A gearmotor with a wheel on its shaft has to hang under the deck of a small indoor robot; this part joins the two. Datum: the axle, at the gearbox's front face.

Requirements:
- Gearbox: 25 mm in diameter, reaching inboard. Its face has a 7 mm boss, 2.5 high, and two M3 threads 17 mm apart on a level line.
- Deck: its underside is 19 mm above the axle. It has 4.5 mm holes for M4 screws at ±11.5 mm across, 8 and 23 mm inboard of the face.
- The drive must be unscrewed from above, with nothing to hold underneath.
- Openings in the deck, from 16.2 mm either side of the axle, stay free.
- A 12 mm coupling turns from 4 mm outboard of the face. Nothing may hang more than 17 mm below the axle.
- Load: 88 N upward from the floor, 33 mm outboard of the face.
- 3,000 a year.

An angle with one bend does it: an upright against the gearbox and a foot under the deck. I laser-cut it from 2 mm S355, bend it on a brake and paint it black.

The foot points inboard, since the wheel is on the other side. At 31 mm wide it stays clear of the deck's openings. Its four holes are tapped M4, so the screws go in from above without nuts; 2 mm of steel gives nearly three pitches.

The deck bears on the foot where the bend begins, 3 mm inboard of the face. There 88 N x 36.25 mm / 20.7 mm³ = 154 MPa, under half of yield. The upright is weaker across its holes and is to be tested.

A 7.2 mm pilot hole centres the boss, with a countersink on the gearbox side to lead it in. Below the foot the upright tapers to a 13 mm radius, just larger than the gearbox.

CAD program (OpenSCAD, mm):

```openscad
// Motor bracket. Origin on the axle, in the face that the gearbox bears on; the foot is on top and points to -y.

$fn = 96;
eps = 0.01;

WHEEL_R = 29;
MOTOR_Y = 68; // centre to the gearbox's face
DECK_TOP = 50;
DECK_T = 2;
BOLT_X = 11.5;
BOLT_YS = [45, 60];
BOLT_D = 4;
BRACKET_T = 2;
BRACKET_W = 31;
BRACKET_NOSE = 13;
BRACKET_BEND = 3; // inside radius
BRACKET_FOOT = 29; // foot from the gearbox's face
BRACKET_CORNER = 3;
BRACKET_SHOULDER = 8; // full width below the foot
BRACKET_DROP = DECK_TOP - DECK_T - WHEEL_R; // deck's underside to the axle
// for the 25GA face; the pilot hole is countersunk toward the gearbox
PILOT_HOLE = 7.2;
PILOT_SINK = 8.2;
MOTOR_HOLE = 3.4;
FACE_PITCH = 17;

under = BRACKET_DROP - BRACKET_T;

// The upright with its holes, seen along the axle: full width up to top, tapering to a round nose below.
module bracket_face(top) {
    shoulder = BRACKET_DROP - BRACKET_SHOULDER;
    difference() {
        hull() {
            circle(BRACKET_NOSE);
            translate([-BRACKET_W / 2, shoulder])
                square([BRACKET_W, top - shoulder]);
        }
        circle(d = PILOT_HOLE);
        for (s = [-1, 1])
            translate([s * FACE_PITCH / 2, 0])
                circle(d = MOTOR_HOLE);
    }
}

// Quarter turn about the centre of the bend, from the upright to the foot.
function bend(r) = [
    for (i = [0 : 24])
        [-BRACKET_BEND + r * cos(i * 90 / 24), under - BRACKET_BEND + r * sin(i * 90 / 24)]
];

// The bent sheet, seen from the side.
module side() {
    inner = bend(BRACKET_BEND);
    polygon(concat(
        [[0, -BRACKET_NOSE - 1], [BRACKET_T, -BRACKET_NOSE - 1]],
        bend(BRACKET_BEND + BRACKET_T),
        [[-BRACKET_FOOT, BRACKET_DROP], [-BRACKET_FOOT, under]],
        [for (i = [len(inner) - 1 : -1 : 0]) inner[i]]
    ));
}

// The foot from above, with its two free corners rounded.
module plan() {
    hull() {
        for (s = [-1, 1])
            translate([s * (BRACKET_W / 2 - BRACKET_CORNER), -BRACKET_FOOT + BRACKET_CORNER])
                circle(BRACKET_CORNER);
        translate([-BRACKET_W / 2, 0])
            square([BRACKET_W, BRACKET_T + 1]);
    }
}

module bracket() {
    sink = (PILOT_SINK - PILOT_HOLE) / 2;
    difference() {
        intersection() {
            rotate([90, 0, 90])
                linear_extrude(BRACKET_W + 2, center = true)
                    side();
            translate([0, 0, -BRACKET_NOSE - 2])
                linear_extrude(BRACKET_NOSE + BRACKET_DROP + 4)
                    plan();
            rotate([90, 0, 0])
                linear_extrude(2 * (BRACKET_FOOT + 1), center = true)
                    bracket_face(BRACKET_DROP + 1);
        }
        for (s = [-1, 1], y = BOLT_YS)
            translate([s * BOLT_X, y - MOTOR_Y, under - eps])
                cylinder(d = BOLT_D, h = BRACKET_T + 2 * eps);
        translate([0, -eps, 0])
            rotate([-90, 0, 0])
                cylinder(r1 = PILOT_SINK / 2 + eps, r2 = PILOT_HOLE / 2 - eps, h = sink + 2 * eps);
    }
}

bracket();
```
